- Screens a small circuit board on top of a pressure cell. The board measures a few picofarads, so stray electric fields would upset it.
- Datum: the top face of the cell's metal cover, centre at (0, 0).
- The cover is 30 mm in diameter and runs 6.4 mm down from the datum. It has two M2.5 threads facing outward along +x and -x, 2.5 mm below the datum.
- The board is 28 mm in diameter, with its upper face at 4.6 mm; it needs 5 mm free above that.
- A cable plug must pass at (-6.5, 3.5); it needs a 9 mm opening.
- A tube up to 4.8 mm wide rises through everything at (0, -7.8).
- Room: 35 mm in diameter, 25 mm above the datum. At +x and -x the heads of the M2.5 screws, 5 mm in diameter and 2.1 mm high, may stand out further, to 20 mm from the axis.
- Dry air, 0 to 50 °C. 1,000 a year.

A closed metal cup, earthed to the cell through its screws, does the screening. It carries no load, so soft 1050 aluminium 0.61 mm thick is enough. At 1,000 a year a spun cup needs only a simple former, where a deep-drawn one would need a press tool. Spinning asks for a rounded corner, so the inside radius is 2 mm.

The bore is 30.5 mm, which slides over the 30 mm cover with 0.25 mm all round. The cup is 16 mm deep inside: 6 mm overlaps the cover and 10 mm rises above it, which leaves 5.4 mm over the board.

Two 2.9 mm holes, 3.5 mm from the open rim, meet the M2.5 threads. In the top are a 9 mm hole for the plug and a 5.6 mm hole that clears the tube by 0.4 mm each side. Both are drilled after spinning, so they stay round and in place.

The model, in build123d:

```python
"""Shield. z = 0 is its open rim, 6 mm below the brief's datum, and the closed end is up.
SHIELD_Z and SHIELD_SCREW_Z count from the cell's diaphragm, 14 mm below the datum."""

from build123d import *

CELL_D = 30
PIN_R = 7.8
TUBE_HOLE = 5.6
BRIDGE_PLUG = (-6.5, 3.5)
SHIELD_BORE, SHIELD_T, SHIELD_Z, SHIELD_H, SHIELD_R, SHIELD_SCREW_Z, SHIELD_PORT, M25_HOLE = 30.5, 0.61, 8, 16, 2, 11.5, 9, 2.9
STAND = (Align.CENTER, Align.CENTER, Align.MIN)
CUT = Mode.SUBTRACT
TUBE_AT = (0, -PIN_R)
SHIELD_HOLES = (BRIDGE_PLUG, SHIELD_PORT), (TUBE_AT, TUBE_HOLE)


def boss(d, z0, z1, mode=Mode.ADD):
    with Locations((0, 0, z0)):
        Cylinder(d / 2, z1 - z0, align=STAND, mode=mode)


def bore(d, z0, z1):
    boss(d, z0, z1, CUT)


def rim(d, *heights):
    """The circular edges of that diameter at those heights."""
    return [e for e in edges().filter_by(GeomType.CIRCLE)
            if abs(e.radius - d / 2) < 0.001 and any(abs(e.arc_center.Z - z) < 0.001 for z in heights)]


with BuildPart() as p:
    boss(SHIELD_BORE + 2 * SHIELD_T, 0, SHIELD_H + SHIELD_T)
    bore(SHIELD_BORE, 0, SHIELD_H)
    fillet(rim(SHIELD_BORE, SHIELD_H), SHIELD_R)
    fillet(rim(SHIELD_BORE + 2 * SHIELD_T, SHIELD_H + SHIELD_T), SHIELD_R + SHIELD_T)
    for place, d in SHIELD_HOLES:
        with Locations(place):
            bore(d, SHIELD_H, SHIELD_H + SHIELD_T)
    with Locations(Location((0, 0, SHIELD_SCREW_Z - SHIELD_Z), (0, 90, 0))):
        bore(M25_HOLE, -CELL_D, CELL_D)

result = p.part
```
